Enclose a gear motor that works in the sea at 1,000 m, in a bath of oil kept 0.5 bar above the water. Two per scanner, twelve a year.

Datum is the motor's front face, z forward. The motor is 45 mm across and reaches back to z −130; its cable tail needs slack behind it, so that it can be plugged in before the enclosure slides on. In front, a flange 76 mm across closes the enclosure at z 16. It has a 47.9 mm spigot with an O-ring, reaching back to z 0, and four M4 screws on a 66 mm circle at 45°.

At the rear we need a connector, M12 × 1.5 with 14 mm of thread, an oil hose, M8 × 1, and a bleed plug, M8 × 1. Behind z −36 a carriage slides past, 31 mm from the motor's axis. Its two probe posts rise on either side of the motor, 34 mm from the axis, and opposite the carriage the frame's beams pass at 42 mm.

With oil inside, depth puts no load on the wall: only 0.5 bar remains, or 0.05 × 24 / 4 = 0.3 MPa. Space sets the shape instead. The O-ring spigot asks for a 48 mm bore, which leaves 1.5 mm round the motor, and a 4 mm wall makes the outside 56. The carriage then passes with 3 mm to spare.

The can is bored from solid 6061-T6. With bore and floor in one piece, the flange joint is the only large seal. Its mouth has a 1 mm chamfer that leads the O-ring in.

The floor lies at z −144, 14 mm behind the motor, for the cable's slack. It is 16 mm thick, so the connector's 14 mm thread is fully held. All three ports go through it, because the side has no room. A lip 76 across and 5 thick takes the flange's screws, well ahead of the carriage.

The model, in CadQuery:

```python
"""Motor can."""

import cadquery as cq

CLEAR = {3: 3.4, 4: 4.5, 5: 5.5, 6: 6.6, 8: 9, 10: 11, 12: 13.5}
PORT_D = 8
PLUG_D = 12
CAN_D, CAN_BORE, CAN_DEEP, CAN_END, CAN_LIP = 56, 48, 160, 16, 5
FLANGE_D = 76
FLANGE_PCD = 66
FLANGE_SPIGOT = 16
CAN_FLOOR = FLANGE_SPIGOT - CAN_DEEP
CAN_PORTS, CAN_BLEED = (-11, 12), (-16, 4)  # plug, oil


def bored(points, d, top, depth):
    return cq.Workplane("XY", origin=(0, 0, top)).pushPoints(points).circle(d / 2).extrude(-depth)


end, lip = CAN_FLOOR - CAN_END, FLANGE_SPIGOT - CAN_LIP
part = (
    cq.Workplane("XZ")
    .polyline([
        (0, end),
        (CAN_D / 2 - 2, end),
        (CAN_D / 2, end + 2),
        (CAN_D / 2, lip),
        (FLANGE_D / 2 - 0.5, lip),
        (FLANGE_D / 2, lip + 0.5),
        (FLANGE_D / 2, FLANGE_SPIGOT),
        (CAN_BORE / 2 + 1, FLANGE_SPIGOT),
        (CAN_BORE / 2, FLANGE_SPIGOT - 1),
        (CAN_BORE / 2, CAN_FLOOR),
        (0, CAN_FLOOR),
    ])
    .close()
    .revolve(360, (0, 0, 0), (0, 1, 0))
)

flange_holes = (
    cq.Workplane("XY", origin=(0, 0, FLANGE_SPIGOT))
    .polarArray(FLANGE_PCD / 2, 45, 360, 4)
    .circle(CLEAR[4] / 2)
    .extrude(-CAN_LIP)
)
part = part.cut(flange_holes)

for at, d in (((0, CAN_PORTS[0]), PLUG_D), ((0, CAN_PORTS[1]), PORT_D), (CAN_BLEED, PORT_D)):
    part = part.cut(bored([at], d, CAN_FLOOR, CAN_END))

result = part
```
